Design the wheel of the last intermediate gear in a small servo; it drives a steel pinion fixed in its middle. Take heights from its lower face.

It is driven by a pinion of 10 teeth, module 0.4, 20°, shift +0.3, thinned by 0.04 mm for backlash. That pinion's axis is 8.85 mm away, and its teeth reach from -0.4 to 2.5. The reduction is 3.4:1.

The pinion in its middle offers a knurled spigot 4.04 mm across and 2.4 long, pointing up; its teeth, 4.05 mm across the roots and 6.3 across the tips, end at height 0 and hang below.

On the other side, 10.85 mm away, the output shaft is 7 mm across at this height. Gears pass below at -0.4 and fixed bosses above at 2.7. Round the wheel's own axis a fixed bush, 4.5 mm across, reaches down to 2.6.

Torque: 0.78 N·m at stall, which happens now and then. Grease, 256 rpm. 200,000 a year.

Ratio and mating pinion give 34 teeth of module 0.4. A shift of -0.2 suits the 8.85 mm centres and makes the wheel 14.24 mm across. It then passes the output shaft with 0.23 mm to spare.

That leaves face width to carry stall. 0.78 N·m at 6.8 mm radius is 115 N. With 2.3 mm of face, a form factor of 0.37 and all the load on one tip, the root bears 115 / (2.3 x 0.4 x 0.37) = about 340 MPa. I choose phosphor bronze, with yield around 360 MPa: enough for a stall now and then, not for a duty. The face lies inside the pinion's length, 0.4 mm from the gears below and the bosses above, and 0.3 mm from the bush, which the spigot's end at 2.4 meets first.

The wheel is a plain disc, turned and hobbed. Its 4 mm bore is pressed on the knurled spigot with 0.04 mm, until it meets the ends of the pinion's teeth. Chamfers of 0.1 mm at both ends let it be fitted either way up.

CAD program (FreeCAD, mm):

```python
"""Third wheel."""

import math
import FreeCAD as App
import Part
from FreeCAD import Vector

count, module, shift, backlash = 34, 0.4, -0.2, 0
PRESSURE_ANGLE, ROOT_FILLET = 20, 0.25  # the fillet that the hob leaves, in modules
EDGE = 0.1
THIRD_FACE = 2.3
THIRD_BORE = 4
UP = Vector(0, 0, 1)


def polar(r, angle):
    return Vector(r * math.cos(angle), r * math.sin(angle), 0)


tip_d = module * (count + 2 + 2 * shift)
root_d = module * (count - 2.5 + 2 * shift)


def tooth_gap():
    """The first gap of an involute gear that has a tooth on +x."""
    pressure = math.radians(PRESSURE_ANGLE)
    pitch_r = module * count / 2
    base_r, root_r, out_r = pitch_r * math.cos(pressure), root_d / 2, tip_d / 2 + module / 10
    width = module * (math.pi / 2 - 2 * shift * math.tan(pressure)) + backlash
    middle = math.pi / count

    def angle(r, side, less=0):
        roll = math.acos(min(base_r / r, 1))
        half = width / (2 * pitch_r) + math.tan(roll) - roll - math.tan(pressure) + pressure
        return middle + side * (half - less / r)

    def flank(r, side):
        return polar(r, angle(r, side))

    blend = ROOT_FILLET * module
    foot_r = root_r + blend
    start_r, toes = max(foot_r, base_r), {side: angle(foot_r, side, 1.2 * blend) for side in (-1, 1)}
    sides = {}
    for side, toe in toes.items():
        edges = [Part.Arc(flank(out_r, side), flank((start_r + out_r) / 2, side), flank(start_r, side)).toShape()]
        if start_r > foot_r:
            edges.append(Part.LineSegment(flank(start_r, side), flank(foot_r, side)).toShape())
        # the fillet is tangent to the root circle, so its centre is straight out from the toe
        start, end = polar(root_r, toe), flank(foot_r, side)
        chord = end - start
        fillet_r = chord.dot(chord) / (2 * chord.dot(polar(1, toe)))
        centre = polar(root_r + fillet_r, toe)
        to_middle = (start + end) * 0.5 - centre
        through = centre + to_middle * (fillet_r / to_middle.Length)
        edges.append(Part.Arc(end, through, start).toShape())
        sides[side] = edges
    tip = Part.Arc(flank(out_r, -1), polar(out_r, middle), flank(out_r, 1)).toShape()
    root = Part.Arc(polar(root_r, toes[1]), polar(root_r, middle), polar(root_r, toes[-1])).toShape()
    return Part.Face(Part.Wire(sides[1] + [root] + sides[-1][::-1] + [tip]))


bore_d = THIRD_BORE
face = THIRD_FACE

# the seam of the blank lies in a gap, so that every tooth tip is one face
gear = Part.makeCylinder(tip_d / 2, face).rotated(Vector(0, 0, 0), UP, 180 / count)
gear = gear.cut(Part.makeCylinder(bore_d / 2, face + 2, Vector(0, 0, -1)))
mouths = [e for e in gear.Edges if isinstance(e.Curve, Part.Circle) and abs(e.Curve.Radius - bore_d / 2) < 1e-6]
gear = gear.makeChamfer(EDGE, mouths)

gap = tooth_gap().translated(Vector(0, 0, -1)).extrude(UP * (face + 2))
gaps = [gap.rotated(Vector(0, 0, 0), UP, i * 360 / count) for i in range(count)]

result = gear.cut(gaps)
Part.show(result)
```
